Job: close the far end of a ball-screw stage and support the screw there, while letting it grow with heat. Yearly need: 1,000.

Datum: the frame's end face and the screw axis, outward and upward positive.

- Two bearings, 11 mm outside, sit on the screw from 5 to 15. They enter from the frame side and must slide lengthwise. The screw's tail ends at 17.8.
- A polyurethane buffer tube, 19 outside, stands on the frame side and takes 1.1 kN when the carriage overruns.
- The frame has M3 threads at (±22, +1) and (±20.5, -11.5), and clearance holes for 3 mm dowels at (±12, -13), 4 mm engaged. Screw heads are 5.5 mm.
- The block finds its place on the screw within 0.15 mm, and may not then touch the bed at -16 or the fence at ±25.
- A 34 mm wide sealing strip ends on top, at +13.5, under a bar 47 wide and 10 long with M3 screws at ±19, 5 out.

The screw is held lengthwise elsewhere, so this block only guides it. An 11 H7 bore lets the bearings' outer rings slide. It runs to 19 mm, 1.2 mm past the screw's tail, and a 2 mm wall closes it against dust.

Milled 6061-T6 suits a block with work on several sides. Bore and dowel holes are cut in one set-up from the frame side.

The flange is 10 mm thick, which gives the strip its full landing. It is 49.4 wide and stands 0.3 mm off the bed, so a shift of 0.15 mm never makes it touch. The upper screws lie so far out that their counterbores open through the flange's sides.

Beyond the flange only a boss of 24 x 16 mm remains, with 2.5 mm above and below the bore. It ends 21 mm from the frame. The buffer presses into a seat of 18.5 mm, 3 deep, whose floor takes the blow.

CAD program (FreeCAD, mm):

```python
"""End block."""

import FreeCAD as App
import Part
from FreeCAD import Vector

PITCH = {2: 0.4, 2.5: 0.45, 3: 0.5, 4: 0.7}
CLEAR = {2: 2.4, 3: 3.4, 4: 4.5}
EDGE = 0.3
REAM_STOCK, PILOT_BEYOND = 0.2, 0.55
FRAME_W = 50
AXIS_Z = 16  # height of the screw over the bed; heights on the frame count from the bed
UPPER_SCREW, LOWER_SCREW, DOWEL = (22, 17), (20.5, 4.5), (12, 3)  # y and z in the frame's ends
PIN_D, PIN_L, DOWEL_DEEP = 3, 8, 4  # ISO 2338 m6, pressed into the blocks
DECK_Z = 29.5  # top of the block, where the strip lies
FLANGE_T, FLANGE_LIFT, FLANGE_STEP = 10, 0.3, 1.5
FLANGE_W = FRAME_W - 2 * FLANGE_LIFT  # wherever a block centres itself, it stays behind the frame's base and reference edge
HEAD_SINK_D, HEAD_SINK = 6, 3.4
END_L, END_W, END_H, END_LEDGE = 21, 24, 16, 25.3
FLOATING = (5, 11, 5)  # deep groove bearing 685
FLOATING_BORE = 19
BUFFER_SEAT_D = 18.5
BUFFER_SEAT = 3
CLAMP_W = FRAME_W - 2 * FLANGE_STEP
CLAMP_SCREWS = 38
CLAMP_THREAD = 5.5
SIDES = (-1, 1)
INNER = Vector(0, 0, -1)  # normal of the face on the frame's end
UP = Vector(0, 1, 0)


def mirrored(half):
    """A whole outline from its right half."""
    return [*half, *[(-u, v) for u, v in reversed(half)]]


def prism(outline, height):
    """An outline in the XY plane, extruded along z."""
    points = [Vector(u, v, 0) for u, v in outline]
    return Part.Face(Part.makePolygon(points + points[:1])).extrude(Vector(0, 0, height))


def tap_drill_depth(size, depth):
    return depth + 1.5 * PITCH[size] + 0.1


def bore(solid, point, normal, d, depth, lead_in=0):
    """The solid with a blind hole at a point of the face with this outward normal."""
    solid = solid.cut(Part.makeCylinder(d / 2, depth, point, -normal))
    if lead_in:
        solid = solid.cut(Part.makeCone(d / 2 + lead_in, d / 2, lead_in, point, -normal))
    return solid


def tapped(solid, point, normal, size, depth, lead_in=0):
    """The solid with a blind tapped hole, with its deeper core hole."""
    solid = bore(solid, point, normal, size, depth, lead_in)
    return bore(solid, point, normal, size - PITCH[size], tap_drill_depth(size, depth))


def reamed(solid, point, normal, d, depth, lead_in=0):
    """The solid with a blind reamed hole, with its deeper pilot."""
    solid = bore(solid, point, normal, d, depth, lead_in)
    return bore(solid, point, normal, d - REAM_STOCK, depth + PILOT_BEYOND)


def on_block(y, z):
    """A pair of places on a block's face, from their y and z on the frame."""
    return [(s * y, z - AXIS_Z) for s in SIDES]


def side_slot(side, z):
    """A head sink at an upper screw, open to the side of the block."""
    r = HEAD_SINK_D / 2
    x, y = side * UPPER_SCREW[0], UPPER_SCREW[1] - AXIS_Z
    outer = x + side * HEAD_SINK_D
    low, high = Vector(x, y - r, z), Vector(x, y + r, z)
    outer_low, outer_high = Vector(outer, y - r, z), Vector(outer, y + r, z)
    wire = Part.Wire([
        Part.Arc(high, Vector(x - side * r, y, z), low).toShape(),
        Part.LineSegment(low, outer_low).toShape(),
        Part.LineSegment(outer_low, outer_high).toShape(),
        Part.LineSegment(outer_high, high).toShape(),
    ])
    return Part.Face(wire).extrude(Vector(0, 0, HEAD_SINK))


END_FLANGE = mirrored([(FLANGE_W / 2, FLANGE_LIFT - AXIS_Z), (FLANGE_W / 2, END_LEDGE - AXIS_Z), (CLAMP_W / 2, END_LEDGE - AXIS_Z), (CLAMP_W / 2, DECK_Z - AXIS_Z)])
END_BOSS = mirrored([(END_W / 2, -END_H / 2), (END_W / 2, END_H / 2)])


def block(flange, boss, length):
    """The block without its bearing bore. z runs outward along the screw from the frame's end, y is up from the screw's axis."""
    blank = prism(flange, FLANGE_T).fuse(prism(boss, length)).removeSplitter()
    blank = blank.makeChamfer(EDGE, [e for e in blank.Edges if e.CenterOfMass.z > length - 1e-4])
    sink_z = FLANGE_T - HEAD_SINK
    for x, y in on_block(*LOWER_SCREW):
        blank = blank.cut(Part.makeCylinder(HEAD_SINK_D / 2, HEAD_SINK, Vector(x, y, sink_z)))
    for s in SIDES:  # the upper heads show through the sides
        blank = blank.cut(side_slot(s, sink_z))
    for x, y in on_block(*UPPER_SCREW) + on_block(*LOWER_SCREW):
        blank = blank.cut(Part.makeCylinder(CLEAR[3] / 2, FLANGE_T + 2, Vector(x, y, -1)))
    for x, y in on_block(*DOWEL):
        blank = reamed(blank, Vector(x, y, 0), INNER, PIN_D, PIN_L - DOWEL_DEEP + 0.5, EDGE)
    blank = bore(blank, Vector(0, 0, 0), INNER, BUFFER_SEAT_D, BUFFER_SEAT, EDGE)
    for s in SIDES:
        blank = tapped(blank, Vector(s * CLAMP_SCREWS / 2, DECK_Z - AXIS_Z, FLANGE_T / 2), UP, 3, CLAMP_THREAD)
    return blank


blank = block(END_FLANGE, END_BOSS, END_L)
end = bore(blank, Vector(0, 0, BUFFER_SEAT), INNER, FLOATING[1], FLOATING_BORE - BUFFER_SEAT, EDGE)  # 11 H7, the outer rings slide in it

result = end.removeSplitter()
Part.show(result)
```
